This part holds a hip-level leg prosthesis on the wearer's pelvis, following a scan about 360 mm wide and 220 mm deep. Measure from the hip axis's centre, x outboard, y back, z up, turned 10° about z. A steel plate, 8 mm thick and 40 wide, lies with its underside at z = -13. It runs 72 mm back from a bend at y = 50, with a wing to x = -55, and its front arm rises forward at 45°. A 5 mm spacer, 26 × 76 mm, must pass through the wall between that arm and the hip block. Six M5 screws come up through the floor from a 4 mm backing plate under it, which takes their heads. Two 48 mm straps, 65 mm apart, close the front and take in 20 mm of girth. Each is held by two 4 mm rivets on the far side and, on the leg side, by a 6 mm binding post whose flange is 12 mm wide and 1.2 thick. The seat bone puts 1,050 N on the plate; the wall holds a side moment of about 95 Nm. Expect sweat. 100 a year, no two alike.

No two sockets are alike, so any mould would serve once. I print this one in PETG from the scan, upright and solid. The layers then run round the ring, the way it bends when it is opened.

The wall follows the load: 7.5 mm low on the leg side, which holds the side moment, and 3.3 mm at the waist and the far side, which must spring. Under the plate 5 mm of floor remains, and the plate lies sunk in a bed. A window lets the spacer through, so the hip screws squeeze metal and not plastic that would creep.

The front opening is about 7 mm wide at the wall's faces. Both its edges are scarfed at 25°, so the flap rides up over the leg side instead of butting against it. That allows about 25 mm of take-in. Round studs on the outside of the wall give depth to sink the strap fasteners' heads away from the skin. The upper strap's post sets how far the fabric tabs turn in toward the wall: 6°. At 11° its stud would stand about 0.7 mm out of the wall's inner face, and its flange, 1.2 mm thick in a recess only 0.7 deep, about 1.2 mm out, against the belly. A shallower seat for the flange would leave the stud standing out. At 6° the posts, their studs and the tabs sit about 2 mm further outward, the upper stud ends within the wall's thickness, and its flange lies about 0.8 mm below the inner face. The lower one, in thicker wall, lies deeper.

The part in CadQuery (millimetres):

```python
"""Socket. Its origin is the hip axis's centre, but its axes are the scan's: the plate and the spacer, and the brief's axes with them, stand turned 10 deg about z, anticlockwise from above."""

import cadquery as cq
from math import atan2, cos, degrees, hypot, pi, radians, sin, tan, tanh

CLEARANCE = {4: 4.5, 5: 5.5, 6: 6.6, 8: 9}
PELVIS_TURN = 10
MOUNT_Y = 21
MOUNT_ANGLE = 45
SOCKET_WALL, SEAT_Z, MOUNT_WALL = 5, -18, 5
BOWL_WALL, BOWL_TOP, BOWL_ANGLE = 7.5, (160, 230), 12  # the leg side, which carries the side moment; its middle lies so far behind outboard
BELT_WALL = 3.3  # at the waist and on the sound side the wall is thin, and springs open
PELVIS = [(SEAT_Z, -160, 29, 51, 130, 3.4), (-13, -180, 38, 42, 149, 3.4), (-1, -220, 48, 29, 171, 3.2), (20, -270, 61, 8, 190, 3),
          (50, -299, 72, -14, 199, 3), (80, -297, 71, -23, 203, 3), (115, -292, 65, -27, 203, 2.8), (155, -287, 58, -29, 199, 2.6),
          (190, -298, 54, -29, 192, 2.5), (225, -310, 49, -29, 185, 2.5), (255, -319, 39, -29, 181, 2.5), (278, -325, 32, -29, 180, 2.5),
          (303, -331, 36, -30, 182, 2.5), (350, -339, 36, -32, 189, 2.5)]
LEVELS = (SEAT_Z, -16, -12, -7, -2, 3, 9, 17, 27, 40, 54, 68, 83, 99, 116, 135, 155, 177, 200, 223, 246, 268, 290, 315, 345)
BELLY_FULL, BACK_FULL = 2.8, 2.5
BOSS_FLAT, BOSS_RUN, BOSS_CROWN = (22, 56), (52, 74), 22  # the hip's boss, across and up: flat so far, and runs out over so much more
SWELL, SWELL_Z, SWELL_ANGLE = 2, 125, 320  # the wall is thicker still where the boss runs out
RIM_Z, RIM_SLOPES = 300, (0.26, 0.14)
FRONT_ARCH = [(-335, 68), (-286, 73), (-250, 80), (-208, 94), (-163, 109), (-123, 109), (-85, 89), (-63, 52), (-66, 14), (-83, -22), (-95, -45)]
BACK_ARCH = [(-335, 44), (-286, 50), (-255, 70), (-215, 102), (-165, 120), (-118, 113), (-76, 89), (-60, 56), (-77, 17), (-88, -22), (-97, -45)]
OPENING, OPENING_GAP, FLAP_Z, FLAP_CORNER = [(-79, 70), (-83, 126), (-90, 186), (-98, 246), (-102, 290)], 8, 116, 14  # the flap's edge, and the gap with its scarf
SCARF_ANGLE, SCARF_GAP, SCARF_LAND, SCARF_LEVELS = 25, 5, 0.9, range(65, 315, 20)
GLUE = 0.15
MOUNT_CLEAR = 1  # the hip block stands on its spacer, so far off the wall
VENT, VENT_D = (33, 116), 3
PLATE_T, PLATE_W, PLATE_R, PLATE_SEAT, PLATE_TOP, PLATE_CORNER = 8, 40, 12, 72, 57, 8
WING_X, WING_FROM, WING_CORNER, BED_PLAY = -55, 18, 12, 0.4  # the seat arm reaches inboard under the ischium
SPACER_W, SPACER_FROM, SPACER_TO, SPACER_CORNER, SPACER_END_PLAY = 26, -24, 52, 5, 0.4  # the window's sloping ends need more room than its sides
SEAT_SCREW = 5
SEAT_SCREWS = [(x, back) for x in (-44, -17.5, 9) for back in (29, 61)]
PLATE_Z = SEAT_Z + SOCKET_WALL
PLATE_Y = (MOUNT_Y + MOUNT_WALL - PLATE_Z * sin(radians(MOUNT_ANGLE))) / cos(radians(MOUNT_ANGLE))
STRAP_T = 1.5
STRAP_GAP = 3
STRAP_FLAT = 60
STRAP_R = 330
STRAP_TILT = 10
STRAPS = {"upper": ((-82, -32.5, 221), 209, 1.3), "lower": ((-75, -32.5, 156), 196, 0.7)}  # place of the bar, length of the tail, turn
RIVET_FROM = 48
RIVET_SPAN = 24
RIVET_D = 4
RIVET_GRIP = 4
RIVET_ROOM = 9
LOOP_SPAN = 8.5
TAB_TURN = 6  # at 11 the upper post's flange would stand 1.2 out of the wall, against the belly
TAB_SCREW_AT = 23
POST_D = 6
POST_FLANGE_D = 12
POST_SEAT = 4.5
STUD_D = 15
STUD_H = 5.2
LAYER = (STRAP_GAP + STRAP_T) / 2


def turned(point, angle):
    (x, y), c, s = point, cos(radians(angle)), sin(radians(angle))
    return x * c - y * s, x * s + y * c


def between(rows, x):
    """The row at x, on curves that pass through the given rows and never overshoot them."""
    k = min(max(sum(r[0] <= x for r in rows) - 1, 0), len(rows) - 2)
    rate = lambda i, c: (rows[i + 1][c] - rows[i][c]) / (rows[i + 1][0] - rows[i][0])

    def slope(i, c):
        p, q = rate(max(i - 1, 0), c), rate(min(i, len(rows) - 2), c)
        return 2 * p * q / (p + q) if p * q > 0 else 0

    h = rows[k + 1][0] - rows[k][0]
    t = (x - rows[k][0]) / h
    return [(1 + 2 * t) * (1 - t) ** 2 * rows[k][c] + t * (1 - t) ** 2 * h * slope(k, c) + t * t * (3 - 2 * t) * rows[k + 1][c] + t * t * (t - 1) * h * slope(k + 1, c)
            for c in range(1, len(rows[0]))]


def fade(x, full, gone):
    t = min(max((x - gone) / (full - gone), 0), 1)
    return t * t * (3 - 2 * t)


def oval(x0, x1, y0, y1, fullness, angle):
    c, s = cos(angle), sin(angle)
    k = (abs(c) ** fullness + abs(s) ** fullness) ** (-1 / fullness)
    return (x0 + x1) / 2 + (x1 - x0) / 2 * k * c, (y0 + y1) / 2 + (y1 - y0) / 2 * k * s


def ring(points):
    """A level section through the points."""
    return cq.Wire.assembleEdges([cq.Edge.makeSpline(points, periodic=True, parameters=list(range(len(points) + 1)))])


def outward(x, y, z):
    """A place that looks along -y."""
    return cq.Location((x, y, z), (1, 0, 0), 90)


def pin(place, d, depth):
    """A cylinder along -z of the place."""
    return cq.Workplane("XY").circle(d / 2).extrude(-depth).val().moved(place)


def girth(z, angle, depth):
    """A point of the socket's section at a height, a depth under its skin. Toward the hip it is built out to the mounting face."""
    wall = BELT_WALL + (BOWL_WALL - BELT_WALL) * fade(z, *BOWL_TOP) * fade(cos(angle - radians(BOWL_ANGLE)), 0.4, -0.1)
    wall += SWELL * fade(abs(z - SWELL_Z), 25, 65) * fade(abs(degrees(angle) - SWELL_ANGLE), 12, 26)
    under = depth and depth - SOCKET_WALL + wall
    row, below, above = between(PELVIS, z), between(PELVIS, max(z - 3, SEAT_Z)), between(PELVIS, z + 3)
    box = [v + way * under * min(hypot(1, (b - a) / 6), 2.2) for v, a, b, way in zip(row, below, above, (1, -1, 1, -1))]
    behind = MOUNT_Y + (depth + MOUNT_WALL + PLATE_T + BED_PLAY - SOCKET_WALL if depth else MOUNT_CLEAR)
    above_flat = max(z - BOSS_FLAT[1], 0)
    rise = z - above_flat + BOSS_CROWN * tanh(above_flat / BOSS_CROWN)
    flat = (behind - rise * sin(radians(MOUNT_ANGLE))) / cos(radians(MOUNT_ANGLE)) + max(SEAT_Z + 12 + depth - z, 0) ** 2 / 24
    x, y = turned(oval(*box, BACK_FULL if sin(angle) > 0 else BELLY_FULL if cos(angle) < 0 else row[4], angle), -PELVIS_TURN)
    share = fade(hypot(max(abs(x) - BOSS_FLAT[0], 0) / BOSS_RUN[0], above_flat / BOSS_RUN[1]), 0, 1) * fade(-sin(angle), 0.55, 0.05)
    return cq.Vector(*turned((x, y + share * (flat - y)), PELVIS_TURN), z)


def pelvis(depth):
    floor = SEAT_Z + depth + PLATE_T * (depth > 0)
    levels = [floor, *[z for z in LEVELS if z > floor + 1.5]] + [LEVELS[-1] + depth] * (depth > 0)
    return cq.Solid.makeLoft([ring([girth(z, k * pi / 36, depth) for k in range(72)]) for z in levels])


def arch():
    """All that is trimmed away under the sound side."""
    sections = []
    for y, line in (-45, FRONT_ARCH), (215, BACK_ARCH):
        points = [cq.Vector(x, y, z) for x, z in line]
        corner = cq.Vector(line[0][0], y, line[-1][1])
        sections.append(cq.Wire.assembleEdges([cq.Edge.makeSpline(points, parameters=list(range(len(points)))),
                                               cq.Edge.makeLine(points[-1], corner), cq.Edge.makeLine(corner, points[0])]))
    return cq.Solid.makeLoft(sections, True)


def above_rim():
    plane = cq.Plane((0, 0, RIM_Z), (1, 0, RIM_SLOPES[0]), (-RIM_SLOPES[0], -RIM_SLOPES[1], 1))
    return cq.Workplane(plane).rect(1000, 1000).extrude(200)


def opening():
    """The gap down the front, between the leg side and the rounded flap of the sound side."""
    end, above = OPENING[-1]
    top = RIM_Z + RIM_SLOPES[0] * end + RIM_SLOPES[1] * PELVIS[-2][3]
    upper, lower = (end + 2, top + 3), (OPENING[1][0] + 1, FLAP_Z + 2)
    points = [*[(x + OPENING_GAP, z) for x, z in OPENING], (end - 40, above), (end - 40, top - 7), upper, OPENING[3], OPENING[2],
              lower, (FRONT_ARCH[4][0], FLAP_Z - 4), (FRONT_ARCH[4][0], OPENING[0][1])]
    gap = cq.Workplane("XZ").polyline(points).close().extrude(50)
    for x, z in upper, lower:
        gap = gap.edges(cq.selectors.NearestToPointSelector((x, -25, z))).fillet(FLAP_CORNER)
    return gap


def on_belly(x, z, depth):
    """The y of the front wall, a depth under its skin."""
    low, high = 1.3 * pi, 1.7 * pi
    while high - low > 1e-5:
        middle = (low + high) / 2
        low, high = (middle, high) if girth(z, middle, depth).x < x else (low, middle)
    return girth(z, low, depth).y


def scarf(shift, land):
    """All that lies behind the flap's scarf, moved by shift toward the leg side; land is the wall that is left at its thin end."""
    run, sections = 1 / tan(radians(SCARF_ANGLE)), []
    for z in SCARF_LEVELS:
        edge = between([(z, x) for x, z in OPENING], z)[0]
        wall = on_belly(edge, z, SOCKET_WALL) - on_belly(edge, z, 0)
        ends = [(edge + shift + (SCARF_LAND - depth) * run, depth) for depth in (wall - land, -1)]
        (x0, y0), (x1, y1) = [(x, on_belly(x, z, 0) + depth) for x, depth in ends]
        back = y0 + SOCKET_WALL + shift
        sections.append(cq.Wire.makePolygon([cq.Vector(x, y, z) for x, y in ((x0, y0), (x1, y1), (x1, back), (x0, back))], close=True))
    return cq.Solid.makeLoft(sections)


def strap_place(name):
    place, _, turn = STRAPS[name]
    return cq.Location(place, (0, 1, 0), -STRAP_TILT) * cq.Location((0, 0, 0), (0, 0, 1), turn)


def on_strap(run):
    """The place between the strap's layers, so far from the bar; y points at the socket."""
    if run <= STRAP_FLAT:
        return cq.Location((-run, 0, 0))
    return cq.Location((-STRAP_FLAT, STRAP_R, 0), (0, 0, 1), -degrees((run - STRAP_FLAT) / STRAP_R)) * cq.Location((0, -STRAP_R, 0))


def tab_place(name):
    return strap_place(name) * cq.Location((LOOP_SPAN, 0, 0), (0, 0, 1), TAB_TURN)


def rivet_places(name):
    """On the anchored layer's underside, looking outward."""
    return [on_strap(STRAPS[name][1] - RIVET_FROM) * outward(0, LAYER + STRAP_T / 2, way * RIVET_SPAN / 2) for way in (-1, 1)]


TAB_SEAT = outward(TAB_SCREW_AT, LAYER + STRAP_T / 2, 0)
BEND = tan(radians(90 - MOUNT_ANGLE) / 2)


def plate_bed():
    """Room for the angle plate's seat arm, bend and front arm."""
    c, s = cos(radians(MOUNT_ANGLE)), sin(radians(MOUNT_ANGLE))
    y, thick, half = PLATE_Y - GLUE / c, 2 * (PLATE_T + 1), PLATE_W / 2 + BED_PLAY
    front = PLATE_TOP + 4 - turned((PLATE_Y, PLATE_Z), -MOUNT_ANGLE)[1]
    end_y, end_z = y - front * s, PLATE_Z + front * c
    inner = (y + thick * BEND, PLATE_Z + thick)
    return (
        cq.Workplane("YZ", origin=(-half, 0, 0))
        .polyline([(y, PLATE_Z), (y + PLATE_SEAT / 2, PLATE_Z), (y + PLATE_SEAT / 2, PLATE_Z + thick), inner,
                   (end_y + thick * c, end_z + thick * s), (end_y, end_z)])
        .close()
        .extrude(2 * half)
        .edges(cq.selectors.NearestToPointSelector((0, y, PLATE_Z)))
        .fillet(PLATE_R + PLATE_T)
        .edges(cq.selectors.NearestToPointSelector((0, *inner)))
        .fillet(PLATE_R - PLATE_T - 2)
    )


def seat_bed(grow, back):
    """Room for the angle plate's seat arm, from the end of its bend; its wing is on the inboard side."""
    half, wing, front, end = PLATE_W / 2 + grow, WING_X - grow, PLATE_Y + WING_FROM - grow, PLATE_Y + PLATE_SEAT + grow + back
    root, height = PLATE_Y + (PLATE_R + PLATE_T) * BEND, PLATE_T + 1
    return (
        cq.Workplane("XY", origin=(0, 0, PLATE_Z))
        .polyline([(-half, root), (half, root), (half, end), (wing, end), (wing, front), (-half, front)])
        .close()
        .extrude(height)
        .edges("|Z and (>Y or <X)")
        .fillet(WING_CORNER + grow)
        .edges(cq.selectors.NearestToPointSelector((-half, front, PLATE_Z + height / 2)))
        .fillet(PLATE_CORNER - grow)
    )


def in_socket(tool):
    """A tool drawn on the hip's axes, turned to the scan's."""
    return tool.rotate((0, 0, 0), (0, 0, 1), PELVIS_TURN)


# The trimmed edges are rounded by hand at the fitting; drawn square
part = cq.Workplane(obj=pelvis(0)).cut(pelvis(SOCKET_WALL)).cut(arch()).cut(above_rim())
part = part.cut(opening().union(scarf(0, -1)).cut(scarf(SCARF_GAP, SCARF_LAND)))
part = part.cut(pin(outward(VENT[0], -30, VENT[1]), VENT_D, 55))

# Bed of the angle plate, its screws' holes, and the window of its spacer
screw_holes = (
    cq.Workplane("XY", origin=(0, 0, SEAT_Z))
    .pushPoints([(x, PLATE_Y + back) for x, back in SEAT_SCREWS])
    .circle((CLEARANCE[SEAT_SCREW] + 0.5) / 2)
    .extrude(SOCKET_WALL)
)
window = (
    cq.Workplane("XY")
    .box(SPACER_W + 2 * GLUE, 2 * (MOUNT_WALL + 1), SPACER_TO - SPACER_FROM + 2 * SPACER_END_PLAY)
    .edges("|Y")
    .fillet(SPACER_CORNER + GLUE)
    .translate((0, MOUNT_Y, (SPACER_FROM + SPACER_TO) / 2))
    .rotate((0, 0, 0), (1, 0, 0), MOUNT_ANGLE)
)
for tool in (plate_bed(), seat_bed(BED_PLAY, 5), screw_holes, window):
    part = part.cut(in_socket(tool))

# Studs for the rivets and the tabs' posts; their heads are sunk, away from the wearer's skin
for name in STRAPS:
    rivets = [(strap_place(name) * p, RIVET_D, RIVET_GRIP - STRAP_T, RIVET_ROOM) for p in rivet_places(name)]
    for place, shank, seat, recess in [*rivets, (tab_place(name) * TAB_SEAT, POST_D, POST_SEAT, POST_FLANGE_D + 0.6)]:
        part = (
            part.union(pin(place, STUD_D, STUD_H))
            .cut(pin(place * cq.Location((0, 0, -seat)), recess, 2 * SOCKET_WALL))
            .cut(pin(place, shank + 0.2, seat))
        )

result = part
```
